The job is to close the front of a small air cylinder and carry the rod's bush and wiper on the bore's axis. Depths are from the housing's front face.

- Housing: mouth 9.3 mm across down to 2.3 mm, then a bore of 8 mm.
- Locking ring in front of the cover: 7.7 mm inside, in a groove from 1.0 to 1.7 mm.
- Wiper: flange 5.4 × 0.6 mm from 1.0 to 1.6 mm; nose 4.85 mm across, ending at 0.4 mm. The nose swells by about 0.1 mm on the rod.
- Bush: 5.52 mm across from 1.6 to 3.3 mm, then a flange 6.8 mm across to 3.8 mm.

A return spring pushes the bush's flange forward with up to 6 N. Nothing may stand out past the housing's face. The cover must stay put while the locking ring is fitted. 20,000 a year; housing anodised.

All surfaces are round and must share one axis, so the cover is turned from 6061-T6 bar, with the shank and all bores in one chucking. It is anodised like the housing.

The shank is 8.01 mm for the 8 mm bore. With both anodic films that becomes about 0.03 mm tight, enough to hold the 6 N while the ring goes in. A flange 9 mm across and 0.6 mm thick seats at 2.3 mm depth and ends just behind the ring's groove.

The collar is 6.9 mm outside, so it passes through the 7.7 mm ring, and it stops 0.2 mm behind the housing's face. Inside are three steps. A 5 mm hole leaves the wiper's nose room to swell. A 5.5 mm bore takes the wiper's flange and grips the bush. A pocket 6.9 × 0.5 mm sinks the bush's flange flush with the back. The wall round this pocket is the thinnest, 0.55 mm, and 0.4 mm at its chamfered edge.

CAD program (CadQuery, mm):

```python
"""Front cover. Its back at z = 0, the collar up."""

import cadquery as cq

SNAP_AT = 1
SNAP_GROOVE_W = 0.7
PILOT_D = 8  # H7 seat of the front cover, and behind it the spring's room
BREAK = 0.15  # broken edges
COLLAR_D, COLLAR_ID, COLLAR_AT = 6.9, 5, 0.2
FLANGE_AT = SNAP_AT + SNAP_GROOVE_W
FLANGE_D, FLANGE_T = 9, 0.6
PILOT_PRESS = 0.01  # 0.03 tight once cover and body are anodised
WIPER_STEP_AT = 1
POCKET_D, SPRING_AT = 6.9, 3.8  # the cover's back, with a pocket for the bush's flange
BUSH_D = 5.5
BUSH_FLANGE_T = 0.5

top, shoulder, step = SPRING_AT - COLLAR_AT, SPRING_AT - FLANGE_AT, SPRING_AT - WIPER_STEP_AT

pilot = cq.Workplane("XY").circle((PILOT_D + PILOT_PRESS) / 2).extrude(shoulder).faces("<Z").edges().chamfer(BREAK)
flange = cq.Workplane("XY", origin=(0, 0, shoulder)).circle(FLANGE_D / 2).extrude(-FLANGE_T)
collar = (
    cq.Workplane("XY", origin=(0, 0, shoulder))
    .circle(COLLAR_D / 2)
    .extrude(top - shoulder)
    .faces(">Z")
    .edges()
    .fillet(BREAK)
)
cover = pilot.union(flange).union(collar)

for d, depth in ((COLLAR_ID, top), (BUSH_D, step), (POCKET_D, BUSH_FLANGE_T)):
    cover = cover.cut(cq.Workplane("XY").circle(d / 2).extrude(depth))

cover = (
    cover.edges("%CIRCLE")
    .filter(lambda e: abs(e.Center().z - BUSH_FLANGE_T) < 1e-4 and abs(2 * e.radius() - BUSH_D) < 1e-4)
    .chamfer(BREAK)
)

result = cover
```
